Design the piece that presses two belt ends into their toothed holder, so that the teeth cannot climb out under a pull of 190 N.

The holder's front is 36 mm long and 25 mm high. A 15.4 mm channel runs along its middle, between two lips. The belt ends lie in the channel, and their backs stand 0.13 mm proud of the lips. The lips have four M2.5 threads, 18 mm apart along the belt and 20 mm apart across it, centred on the channel. The holder's top is screwed flat against the moving carriage, which reaches out past the lips.

The holder travels past a fixed wall, 6 mm in front of the lips. Screw heads are 2.5 mm high. The belt may be replaced several times in the machine's life. The air is dry. Six go into each machine, 1,800 a year.

A flat plate does this job. It reaches over both lips, presses the belt by its 0.13 mm of excess, and then stops on metal, so the squeeze does not depend on how hard the screws are turned.

I use 1.5 mm steel DC01. Aluminium of that thickness would flex about three times as much across the 20 mm between the screw rows. With 2.5 mm heads the stack is 4 mm, which leaves 2 mm to the wall.

The outline copies the holder's face, 36 × 25 mm, so all twelve belt teeth are covered and nothing overhangs. Corners are rounded to 1 mm. Four 2.9 mm holes clear the screws. They leave 0.2 mm of play each way, so push the plate down, away from the carriage, while you tighten them. An upper edge that stood above the holder's top would keep the carriage off its seat.

Laser cutting makes outline and holes in one pass, without a press tool. Tumbling takes off the burrs that could cut the belt, and blackening protects the steel.

CAD program (FreeCAD, mm):

```python
"""Belt clamp. Screwed across the belt on to the grip's lips."""

import FreeCAD as App
import Part
from FreeCAD import Vector

SIGNS = (-1, 1)
CLEAR = {2.5: 2.9, 3: 3.4, 4: 4.5, 5: 5.5, 6: 6.6, 8: 9}
SHEET = 1.5
GRIP_L = 36
GRIP_H = 25
GRIP_SCREW = 2.5
GRIP_CLAMP_SCREWS = [(a * 9, b * 10) for a in SIGNS for b in SIGNS]

clamp = Part.makeBox(GRIP_L, GRIP_H, SHEET, Vector(-GRIP_L / 2, -GRIP_H / 2, 0))
corners = [e for e in clamp.Edges if e.BoundBox.ZLength > SHEET / 2]
clamp = clamp.makeFillet(1, corners)
for x, y in GRIP_CLAMP_SCREWS:
    clamp = clamp.cut(Part.makeCylinder(CLEAR[GRIP_SCREW] / 2, SHEET + 2, Vector(x, y, -1)))

result = clamp
Part.show(result)
```
